- Forms the rear floor and lower back of a control tower, and closes its shell.
- Datum: floor's underside, mid-width, front lower corner. Tower 305 mm wide, 580 mm deep, outer corner radius 20 mm, 2 mm shell.
- Service opening in the back: 255 x 406 mm, centred 335 mm up. Its panel screws to standoffs at ±137 mm, 123, 265 and 405 mm up, and one at mid-width, 123 mm up.
- Seen from behind, 70 mm up: mains inlet 27.5 x 47.5 mm at -118, with an M3 screw 20 mm to each side of its middle, network socket 20.2 mm at +118.
- Four gas unions, 12.2 mm holes, 28 mm pitch, 100 mm up.
- A gas box, 176 mm wide and 124 mm high, opens against the back and must vent to the room.
- Floor: M6 feet at ±125, 535 mm back; gas box screws at ±72, 382 and 507 mm back; four M4 earth studs.
- Tower up to 40 kg; spills.
- 150 a year.

The shell can't be closed until the side walls are in, so this piece is made separately and welded on last. It is one 2 mm stainless sheet, laser-cut with all its holes but one and given a single bend of 20 mm outer radius.

The seams are placed where they are short or hidden. One lies under the floor, 100 mm from the front. The other is 476 mm up, where the service opening leaves only a 25 mm strip on each side to weld.

Nine slots of 45 x 4 mm vent the gas box. They and the four gas unions lie inside its 176 mm width; mains inlet and network socket lie outside it, so the box keeps leaking oxygen from their terminals.

Nuts, studs and standoffs are pressed in, so the screws of panel, inlet and feet need no loose nuts inside. Two 6 mm drains in the floor let out liquid that gets in beside the gas box. They lie at ±105 mm, outside the box's width, so a spill that runs in through the vents can't reach them. A third 6 mm drain lets it out at mid-width, 564 mm back, just behind the end of the box's floor. The bend starts at 560 mm, so this one hole is drilled after bending, not laser-cut with the rest.

The part in build123d (millimetres):

```python
"""Tower back.

The origin is the tower's lower left front corner, seen from the front: x = 152.5 is the brief's mid-width. y runs back and z up.
"""

import math
from types import SimpleNamespace
from build123d import *

CLEAR = {3: 3.4, 4: 4.5, 5: 5.5, 6: 6.6}
CLINCH = {3: (4.2, 6.3, 1.5), 4: (5.4, 7.9, 2), 5: (6.4, 8.7, 2), 6: (8.7, 11, 4)}  # self-clinching nuts: hole, outside, height
CLINCH_HOLE, STANDOFF_HOLE, STUD_HOLE = {d: sizes[0] for d, sizes in CLINCH.items()}, {3: 4.2, 4: 7.1}, 4  # those in stainless sheet are of the hardened kind
TOWER_W, TOWER_D, SLANT, LEAN, SHELL_R, SHEET = 305, 580, 688, 12, 20, 2
SEAM_Y, SEAM_Z = 100, 476  # shell and back are butt-welded under the floor and beside the service opening
DRAINS, DRAIN_D = [(TOWER_W / 2 + x, 520) for x in (-105, 105)], 6
BOX_DRAIN = (TOWER_W / 2, 564)  # behind the gas box's floor, for what runs in through the vents; drilled after bending
TOWER_FEET = [(TOWER_W / 2 + x, y) for x in (-125, 125) for y in (46, 535)]
TRANSMITTER_S = 539
TRANSMITTER_CUT = 139
SMALL_PUMPS, LARGE_PUMPS = [(-76, 371), (76, 320)], [(-76, 209), (76, 158)]  # across from the middle, up the front
PUMP_PLATE_T = 8
PUMP_GAP = 1
PUMP_SPIGOT_D = 46
HEAD_RING_D = 26.5
NEMA17 = SimpleNamespace(side=42.3, length=48, pitch=31, hole=3, pilot=22, boss=2, shaft=5, reach=24, front=8, rear=9, bearing=(16, 5), core=26)
NEMA23 = SimpleNamespace(side=56.4, length=76, pitch=47.14, hole=4, pilot=38.1, boss=1.6, shaft=8, reach=21, front=5, rear=14, bearing=(22, 7), core=38)
SHEET_PLAY = 1
SMALL_HEAD = SimpleNamespace(motor=NEMA17, width=64, lid_w=64, low=-28, corner=-5, peak=6, top=27, depth=37, bulge=5, round=5, pivot=(21, 7), guide=(20.5, 14),
                             track_to=26, track_top=23, rollers=4, roller_r=10.5, roller_d=9, screw=3, screws=[(-26, -19), (26, -19)], seat=0)
LARGE_HEAD = SimpleNamespace(motor=NEMA23, width=76, lid_w=72, low=-37, corner=5, peak=18, top=43, depth=47, bulge=2, round=14, pivot=(37, 7), guide=(27, 30.5),
                             track_to=34, track_top=38, rollers=3, roller_r=15, roller_d=14, screw=4, screws=[(-32, -16), (32, -16)], seat=PUMP_GAP + PUMP_PLATE_T)
BULKHEAD_HOLE = 12.2
WINDOW_W, WINDOW_H, WINDOW_Z = 255, 406, 335  # service opening in the back
PANEL_SCREWS = [(x, y) for x in (-137, 137) for y in (-212, -70, 70, 212)] + [(0, -212), (0, 212)]
VENTS, VENT = [(x, 50 + 10 * k) for x in (-55, 0, 55) for k in range(3)], (45, 4)  # the gas box breathes out here
INLET_AT, INLET_CUT, INLET_SCREWS = (-118, 70), (27.5, 47.5), (-20, 20)  # IEC 60320 C14
NETWORK_AT, NETWORK_HOLE = (118, 70), 20.2
GAS_LINES = [28 * (k - 1.5) for k in range(4)]  # from left to right, seen from behind: carbon dioxide, nitrogen, oxygen, air
FLOOR_EARTHS = [(275, 440, 90), (275, 390, -90), (35, 460, 90), (275, 230, -90)]  # for inlet, chassis, panel and hatch, with the way of the wire
GAS_L = 310
GAS_INLET_Z = 100
GAS_RELIEF = 6
GAS_Y = TOWER_D - SHEET - GAS_RELIEF - GAS_L
GAS_FIXINGS = [(x, y) for x in (-72, 72) for y in (120, 245)]
CUT = Mode.SUBTRACT


def sin(a):
    return math.sin(math.radians(a))


def cos(a):
    return math.cos(math.radians(a))


def square(pitch):
    return [(x * pitch / 2, y * pitch / 2) for x in (-1, 1) for y in (-1, 1)]


CORNER_Y, CORNER_Z = SLANT * sin(LEAN), SLANT * cos(LEAN)
BACK_H = CORNER_Z - (TOWER_D - CORNER_Y) * sin(LEAN) / cos(LEAN)  # the roof is square to the front
FRONT = Plane((TOWER_W / 2, 0, 0), x_dir=(1, 0, 0), z_dir=(0, -cos(LEAN), sin(LEAN)))
BACK = Plane((TOWER_W / 2, TOWER_D, 0), x_dir=(-1, 0, 0), z_dir=(0, 1, 0))


def tower_outline(inset=0):
    with BuildSketch() as outline:
        Polygon((0, 0), (TOWER_D, 0), (TOWER_D, BACK_H), (CORNER_Y, CORNER_Z), align=None)
        fillet(outline.vertices(), SHELL_R)
        if inset:
            offset(amount=-inset)
    return outline.sketch


def motor_holes(head):
    """The front sheet's holes for one pump."""
    with BuildSketch() as pattern:
        Circle(((HEAD_RING_D if head is SMALL_HEAD else PUMP_SPIGOT_D) + SHEET_PLAY) / 2)
        with Locations(*square(head.motor.pitch)):
            Circle(CLEAR[head.motor.hole] / 2)
        if head is SMALL_HEAD:
            with Locations(*head.screws):
                Circle(CLINCH_HOLE[head.screw] / 2)
    return pattern.sketch


def front_openings():
    with BuildSketch() as openings:
        with Locations((0, TRANSMITTER_S)):
            RectangleRounded(TRANSMITTER_CUT, TRANSMITTER_CUT, 2)
        for head, places in ((SMALL_HEAD, SMALL_PUMPS), (LARGE_HEAD, LARGE_PUMPS)):
            pattern = motor_holes(head)
            with Locations(*places):
                add(pattern)
    return openings.sketch


def back_openings():
    with BuildSketch() as openings:
        with Locations((0, WINDOW_Z)):
            RectangleRounded(WINDOW_W, WINDOW_H, 4)
            with Locations(*PANEL_SCREWS):
                Circle(STANDOFF_HOLE[4] / 2)
        with Locations(INLET_AT):
            RectangleRounded(*INLET_CUT, 2)
            with Locations(*[(x, 0) for x in INLET_SCREWS]):
                Circle(CLINCH_HOLE[3] / 2)
        with Locations(NETWORK_AT):
            Circle(NETWORK_HOLE / 2)
        with Locations(*[(x, GAS_INLET_Z) for x in GAS_LINES]):
            Circle(BULKHEAD_HOLE / 2)
        with Locations(*VENTS):
            SlotOverall(*VENT)
    return openings.sketch


def floor_openings():
    with BuildSketch() as openings:
        for d, places in ((CLINCH_HOLE[6], TOWER_FEET), (STUD_HOLE, [(x, y) for x, y, _ in FLOOR_EARTHS]), (DRAIN_D, DRAINS), (CLEAR[4], [(TOWER_W / 2 + x, GAS_Y + y) for x, y in GAS_FIXINGS])):
            with Locations(*places):
                Circle(d / 2)
    return openings.sketch


mode = Mode.INTERSECT

with BuildPart() as wrap:
    with BuildSketch(Plane.YZ):
        add(tower_outline())
        add(tower_outline(SHEET), mode=CUT)
        Polygon((SEAM_Y, 0), (TOWER_D, 0), (TOWER_D, SEAM_Z), (TOWER_D - SHELL_R, SEAM_Z), (SEAM_Y, SHELL_R), align=None, mode=mode)
    extrude(amount=TOWER_W, dir=(1, 0, 0))
    extrude(FRONT * front_openings(), amount=SHEET, dir=-FRONT.z_dir, mode=CUT)
    extrude(BACK * back_openings(), amount=SHEET, dir=-BACK.z_dir, mode=CUT)
    extrude(floor_openings(), amount=SHEET, mode=CUT)
    with Locations((*BOX_DRAIN, 0)):
        Cylinder(DRAIN_D / 2, SHELL_R, mode=CUT)  # longer than the sheet is thick, as the bend rises here

result = wrap.part
```
